Not every position in a breaker box gets a breaker. This part closes one empty position in the window of the inner cover, and eight go with each box: 240,000 a year.

- The window is 46 high, cut in 0.8 mm painted steel. One position is 18 wide. Neighbours may be device noses or more of these parts.
- It is pushed in by hand from the front and must stay put when a finger presses on it or pulls lightly.
- No 2.5 mm probe may get past it, including where its neighbour is missing.
- Free depth in front of the cover is 31.
- It sits beside devices that can arc, so it must not feed a flame.
- Indoors, warm, no maintenance.

Snap legs in a moulding need no tool and no second part. PC-ABS V0 bends enough for a snap and puts itself out.

The part is a shallow channel, 17.8 long for the 18 pitch. Each leg has a bead in front of the sheet and a barb behind it. The barb stands 0.5 beyond the window's edge and leaves 0.5 of play for paint and sheet thickness. The legs press 0.1 on each edge, so the part does not rattle. Going in, a leg about 8 long and 1.6 thick bends 0.5, a strain of 1.5 x 1.6 x 0.5 / 8², about 1.9%.

End walls reach down through the sheet and close the sides when the next position is open. Slits of up to 1.3 separate them from the legs, which can then spring, while a 2.5 mm probe stays out. The walls are drafted, and two slides in the mould form beads and barbs.

The model, in FreeCAD:

```python
"""Blank."""

import math

import FreeCAD as App
import Part
from FreeCAD import Vector

T = 0.8  # the cover's sheet
MODULE = 18
WINDOW_H = 46
BLANK_H = 8
BLANK_WALL = 1.3
BLANK_TIP = 3.5
BARB = 0.5
BLANK_PLAY = 0.5
BLANK_GRIP = 0.1  # each leg presses this far on the window's edge
BLANK_L, BLANK_SLIT = MODULE - 0.2, 1.2  # slits beside the end walls let the legs spring


def extrude_profile(points):
    """A closed (y, z) profile, extruded over the blank's length."""
    pts = [Vector(-BLANK_L / 2, y, z) for y, z in points]
    return Part.Face(Part.makePolygon(pts + pts[:1])).extrude(Vector(BLANK_L, 0, 0))


def blank_hollow():
    """The drafted room between the blank's legs."""
    top = BLANK_H - BLANK_WALL
    low_y = WINDOW_H / 2 - BLANK_WALL
    top_y = low_y - (BLANK_TIP + top) / math.tan(math.radians(89))
    hollow = extrude_profile([(-low_y, -BLANK_TIP), (low_y, -BLANK_TIP), (top_y, top), (-top_y, top)])
    corners = [e for e in hollow.Edges
               if abs(e.CenterOfMass.z - top) < 0.01 and abs(e.CenterOfMass.y) > 1]
    return hollow.makeFillet(0.6, corners)


def end_wall(x):
    """A tapered end wall, centred on x."""
    top = BLANK_H - BLANK_WALL
    height = top + T
    wires = []
    for z, inset in ((top, 0), (top - height, height * math.tan(math.radians(1)))):
        dx = BLANK_WALL / 2 - inset
        dy = WINDOW_H / 2 - (BLANK_WALL + BLANK_SLIT) - inset
        wires.append(Part.makePolygon([Vector(x - dx, -dy, z), Vector(x + dx, -dy, z), Vector(x + dx, dy, z),
                                       Vector(x - dx, dy, z), Vector(x - dx, -dy, z)]))
    return Part.makeLoft(wires, True, True)


edge, catch = WINDOW_H / 2, -T - BLANK_PLAY
leg = edge + BLANK_GRIP

# each leg has a bead before the cover and a barb behind it
side = [(edge - 0.3, -BLANK_TIP), (edge + BARB, catch - 0.5), (edge + BARB, catch),
        (leg, catch), (leg, 0), (edge + 1.2, 0), (edge + 1.2, 1), (leg, 1), (leg, BLANK_H)]
blank = extrude_profile(side + [(-y, z) for y, z in reversed(side)])
blank = blank.cut(blank_hollow())

# end walls reach down into the window
wall_x = (BLANK_L - BLANK_WALL) / 2
blank = blank.multiFuse([end_wall(-wall_x), end_wall(wall_x)]).removeSplitter()

result = blank
Part.show(result)
```
